On a 60 g camera drone, one part holds the flight board, camera and aerial above the lower frame. Positions are in mm from the craft's centre on that frame's flat top; nose −y, z up.

- Lower frame: 2 mm wood screws come up at (±11.2, −15) and (±12.8, 13.7), to z = 8.3.
- Flight board: 29 mm square, corner forward, 5 g, cooled from above. It hangs on M2 grommets at (±18, 0) and (0, ±18), tops at z = 12.5.
- Camera: 1.6 g, board 14.2 mm square and 0.9 thick, another, 12 × 13.2, 1.6 behind. Face centre (0, −28.2, 8.1), looking forward and 30° up. Changed without tools.
- Aerial: lies aft from (3, 15, 15.5), 2 mm thick there.
- Propellers sweep 40 mm circles at (±32.5, ±26.5), z = 9.6 to 13.4. Stay 1 mm clear.
- Shocks of 250 m/s²; air to 35 °C.
- 250 yearly, no tooling.

Everything hangs from one flat ring, 2 mm thick and 40.6 mm across, which clears the blade tips by 1.7 mm. Its 29.4 mm opening lets air down to the board. Printed in PETG with the ring on the bed, the posts and cheeks grow upward without supports or a mould.

Four 3 mm holes take heat-set M2 inserts over the grommets. Only 0.8 mm of ring is left outside the front and side ones, which is a weak spot. Four posts stand over the wood screws, with 1.6 mm pilots 9 mm deep. Both sets of holes are drilled to size.

The camera slides from below into grooves in two cheeks tilted to its 30°. Small ribs press its board forward by 0.1 mm, lugs stop the second board, and barbs hook 0.5 mm under the lower corners. A shock loads them with only 1.6 g × 250 m/s² = 0.4 N. The aerial is tied to the ring, beside a 4.2 mm wide tail.

CAD program (FreeCAD, mm):

```python
"""Top frame. The ring with its posts, camera cheeks and aerial tail; the posts stand on z = 0."""

import math

import FreeCAD as App
import Part
from FreeCAD import Vector

WOOD_PILOT = 1.6
WOOD_PILOT_DEPTH = 9
POST_H, RING_T, RING_R = 12.5, 2, 20.3
TOP_H = POST_H + RING_T
OPENING, OPENING_R = 29.4, 8
STACK_PITCH = 25.5  # whoop board pattern, 25.5 mm square, set with a corner forward
STACK_R = STACK_PITCH / math.sqrt(2)
INSERT_HOLE = 3
RING_HOLES = [(5.3, 17.1, 1.3, -30), (8.1, 16.3, 1.15, 15)]  # beside each insert: along the bar, out, radius, turn
TAIL_W, TAIL_END, TAIL_BLEND = 4.2, 32.6, 2
TAIL_HOLES = [(23.6, 1.2, 0), (27.2, 1.2, 180), (29.9, 1.2, 0)]  # out, radius, turn
GUSSET_R = 1.8  # the round between post and ring
POSTS = {
    -1: ((8.2, 12.3), (11.2, 15), [(8.2, 13.8), (10.5, 11.8), (13.2, 11.5), (15.3, 12.9), (12.1, 17.9), (8.2, 17)]),
    1: ((9.5, 10.5), (12.8, 13.7), [(9.5, 13), (11.2, 11.2), (13.8, 10.1), (16.5, 11.4), (14.8, 15.6), (10, 16.8)]),
}
RIDGE_R = 0.8
CHEEK_IN, CHEEK_OUT, CHEEK_ROOT = 6.3, 8.7, 15
CHEEK_TOP_END, CHEEK_KNEE, CHEEK_KNEE_DROP, CHEEK_H = 23.8, 29, 3.6, 12.6
BROW_Y = 20.3
CAMERA_TILT = 30
CAMERA_Y, CAMERA_DROP = -28.2, 6.4  # middle of the board's face, below the ring's face
CAMERA_W, CAMERA_T = 14.2, 0.9
CAMERA_PLAY, CAMERA_END_PLAY = 0.3, 0.1  # of the board in the cheeks' grooves, and at the stop and the barb
RIB_GRIP, RIB_R, RIB_PLACES = 0.1, 0.8, (-4.5, 2.5)  # ribs on each groove's rear wall press the board against its front wall
STOP_W, STOP_T = 1.1, 1.8  # a lug on each cheek over the camera's second board
BARB, BARB_LAND, BARB_RAMP, BARB_T = 0.5, 0.3, 1.1, 2.6  # under each lower corner of the board: the cheeks spring apart as it goes in from below
CAMERA_REAR_H = 13.2
CAMERA_REAR_GAP = 1.6
CAMERA_REAR_T = 0.7
CAMERA_BACK = -CAMERA_T - CAMERA_REAR_GAP - CAMERA_REAR_T
QUADRANTS = [(1, -1), (-1, -1), (-1, 1), (1, 1)]


def camera_plane(ring_face):
    """The face of the camera's board, with z along the line of sight."""
    return App.Placement(Vector(0, CAMERA_Y, ring_face - CAMERA_DROP), App.Rotation(Vector(1, 0, 0), 90 - CAMERA_TILT))


def post_holes():
    return [(sx * POSTS[sy][1][0], sy * POSTS[sy][1][1]) for sx, sy in QUADRANTS]


def stack_holes():
    """Left, rear, right, front."""
    return [(STACK_R, 0), (0, STACK_R), (-STACK_R, 0), (0, -STACK_R)]


def arc(start, middle, end):
    return Part.Arc(start, middle, end).toShape()


def uprights(shape):
    """The vertical edges of a prism."""
    return [e for e in shape.Edges if abs(e.Vertexes[0].Z - e.Vertexes[-1].Z) > 0.01]


def arch(box):
    """A box with its long top edges rounded."""
    return box.makeFillet(GUSSET_R, [e for e in box.Edges if e.Length > 1.5 * RING_R and e.CenterOfMass.z > POST_H - 0.01])


def triangle(x, y, radius, turn):
    """A three-sided hole through the ring, with rounded corners."""
    angles = [math.radians(turn + step) for step in (0, 120, 240, 0)]
    outline = Part.makePolygon([Vector(x + radius * math.cos(a), y + radius * math.sin(a), POST_H) for a in angles])
    prism = Part.Face(outline).extrude(Vector(0, 0, RING_T))
    return prism.makeFillet(0.3, uprights(prism))


def post(end):
    """A post on the +x side: a ridged foot that flows into a sector of the ring."""
    (side_x, side_y), _, foot = POSTS[end]
    high, centre = POST_H - GUSSET_R, OPENING / 2 - OPENING_R
    inner = [Vector(centre + OPENING_R * math.cos(a), end * (centre + OPENING_R * math.sin(a)), high)
             for a in (math.acos((side_x - centre) / OPENING_R), math.radians(55), math.asin((side_y - centre) / OPENING_R))]
    first, last = math.asin(side_y / RING_R), math.acos(side_x / RING_R)
    rim = [Vector(RING_R * math.cos(a), end * RING_R * math.sin(a), high) for a in (first, (first + last) / 2, last)]
    head = Part.Wire([
        arc(*inner),
        Part.makeLine(inner[2], rim[0]),
        arc(*rim),
        Part.makeLine(rim[2], inner[0]),
    ])
    a, b, c, d, ridge, e = (Vector(x, end * y, 0) for x, y in foot)
    to_d, to_e = (d - ridge).normalize(), (e - ridge).normalize()
    half = to_d.getAngle(to_e) / 2
    round_start = ridge + to_d * (RIDGE_R / math.tan(half))
    round_end = ridge + to_e * (RIDGE_R / math.tan(half))
    round_middle = ridge + (to_d + to_e).normalize() * (RIDGE_R / math.sin(half) - RIDGE_R)
    sole = Part.Wire([
        arc(a, b, c),
        Part.makeLine(c, d),
        Part.makeLine(d, round_start),
        arc(round_start, round_middle, round_end),
        Part.makeLine(round_end, e),
        Part.makeLine(e, a),
    ])
    return Part.makeLoft([sole, head], True, True)


opening = Part.makeBox(OPENING, OPENING, 2 * TOP_H, Vector(-OPENING / 2, -OPENING / 2, 0))
opening = opening.makeFillet(OPENING_R, uprights(opening))

(front_x, front_y), (rear_x, rear_y) = POSTS[-1][0], POSTS[1][0]
gussets = Part.makeCylinder(RING_R, GUSSET_R, Vector(0, 0, POST_H - GUSSET_R)).cut(opening)
gussets = gussets.cut(arch(Part.makeBox(4 * RING_R, rear_y + front_y, POST_H, Vector(-2 * RING_R, -front_y, 0))))
for side_x, start_y in ((front_x, -2 * RING_R), (rear_x, 0)):
    gussets = gussets.cut(arch(Part.makeBox(2 * side_x, 2 * RING_R, POST_H, Vector(-side_x, start_y, 0))))

toe = CHEEK_KNEE + (CHEEK_H - CHEEK_KNEE_DROP) * math.tan(math.radians(CAMERA_TILT))
profile = [(-CHEEK_ROOT, TOP_H), (-CHEEK_TOP_END, TOP_H), (-CHEEK_KNEE, TOP_H - CHEEK_KNEE_DROP), (-toe, TOP_H - CHEEK_H),
           (-CHEEK_ROOT, TOP_H - CHEEK_H), (-CHEEK_ROOT, TOP_H)]
cheek = Part.Face(Part.makePolygon([Vector(CHEEK_IN, y, z) for y, z in profile])).extrude(Vector(CHEEK_OUT - CHEEK_IN, 0, 0))
outer_edges = [e for e in cheek.Edges if e.CenterOfMass.x > CHEEK_OUT - 0.01]
cheek = cheek.makeFillet(1.2, [min(outer_edges, key=lambda e: e.CenterOfMass.y)])
# The camera's groove with its ribs, the barb under it and the stop above.
seat, edge, floor = camera_plane(TOP_H), CAMERA_W / 2, (CAMERA_W + CAMERA_PLAY) / 2
groove = Part.makeBox(2 * floor, 2 * CAMERA_W, CAMERA_T + CAMERA_PLAY, Vector(-floor, -CAMERA_W, -CAMERA_T - CAMERA_PLAY))
cheek = cheek.cut(groove.transformed(seat.toMatrix()))
for along in RIB_PLACES:
    rib_start = seat.multVec(Vector(CHEEK_IN, along, RIB_GRIP - CAMERA_T - RIB_R))
    cheek = cheek.fuse(Part.makeCylinder(RIB_R, floor - CHEEK_IN, rib_start, Vector(1, 0, 0)))
catch = -edge - CAMERA_END_PLAY
tip = catch - BARB_LAND - BARB_RAMP
profile = [(floor, catch), (edge - BARB, catch), (edge - BARB, catch - BARB_LAND), (floor, tip), ((floor + CHEEK_OUT) / 2, tip),
           (CHEEK_OUT, catch), (CHEEK_OUT, catch + BARB_T), (floor, catch + BARB_T), (floor, catch)]
barb = Part.Face(Part.makePolygon([Vector(x, y, -CAMERA_T - CAMERA_PLAY) for x, y in profile])).extrude(Vector(0, 0, BARB_T))
cheek = cheek.fuse(barb.transformed(seat.toMatrix()))
stop = Part.makeBox(STOP_W, 2 * STOP_T, STOP_T, Vector(CHEEK_IN - STOP_W, CAMERA_REAR_H / 2 + CAMERA_END_PLAY,
                                                       CAMERA_BACK + (CAMERA_REAR_T - STOP_T) / 2))
stop = stop.transformed(seat.toMatrix())
stop = stop.cut(Part.makeBox(2 * RING_R, 2 * RING_R, TOP_H, Vector(0, -2 * RING_R, TOP_H)))
cheek = cheek.fuse(stop).removeSplitter()

bar_holes = []
for side in (1, -1):
    for along, out, radius, turn in RING_HOLES:
        bar_holes.append(triangle(side * along, out, radius, 90 + side * (turn - 90)))
tail_holes = []
for out, radius, turn in TAIL_HOLES:
    tail_holes.append(triangle(radius / 4 * (1 if turn else -1), out, radius, turn))

# The ring with its brow in front and its tail behind.
brow_root = -math.sqrt(RING_R**2 - CHEEK_OUT**2)
tail_x = TAIL_W / 2
tail_root = math.sqrt(RING_R**2 - tail_x**2)
brow = [Vector(-CHEEK_OUT, brow_root, POST_H), Vector(-CHEEK_OUT, -BROW_Y, POST_H),
        Vector(CHEEK_OUT, -BROW_Y, POST_H), Vector(CHEEK_OUT, brow_root, POST_H)]
tail = [Vector(tail_x, tail_root, POST_H), Vector(tail_x, TAIL_END, POST_H),
        Vector(-tail_x, TAIL_END, POST_H), Vector(-tail_x, tail_root, POST_H)]
outline = Part.Wire([
    Part.makeLine(brow[0], brow[1]),
    Part.makeLine(brow[1], brow[2]),
    Part.makeLine(brow[2], brow[3]),
    arc(brow[3], Vector(RING_R, 0, POST_H), tail[0]),
    Part.makeLine(tail[0], tail[1]),
    Part.makeLine(tail[1], tail[2]),
    Part.makeLine(tail[2], tail[3]),
    arc(tail[3], Vector(-RING_R, 0, POST_H), brow[0]),
])
ring = Part.Face(outline).extrude(Vector(0, 0, RING_T))
ring = ring.makeFillet(TAIL_BLEND, [e for e in uprights(ring)
                                    if abs(abs(e.CenterOfMass.x) - tail_x) < 0.01 and e.CenterOfMass.y < RING_R])
ring = ring.makeFillet(0.6, [e for e in uprights(ring) if abs(e.CenterOfMass.y - TAIL_END) < 0.01])
ring = ring.cut(opening)

parts = list(gussets.Solids)
for shape in (post(-1), post(1), cheek):
    parts += [shape, shape.mirror(Vector(0, 0, 0), Vector(1, 0, 0))]
top = ring.multiFuse(parts).removeSplitter()

holes = list(tail_holes)
for turn in (0, 90, 180, 270):
    holes += [hole.rotated(Vector(0, 0, 0), Vector(0, 0, 1), turn) for hole in bar_holes]
holes += [Part.makeCylinder(INSERT_HOLE / 2, RING_T, Vector(x, y, POST_H)) for x, y in stack_holes()]
holes += [Part.makeCylinder(WOOD_PILOT / 2, WOOD_PILOT_DEPTH, Vector(x, y, 0)) for x, y in post_holes()]
top = top.cut(holes).removeSplitter()

result = top
Part.show(result)
```
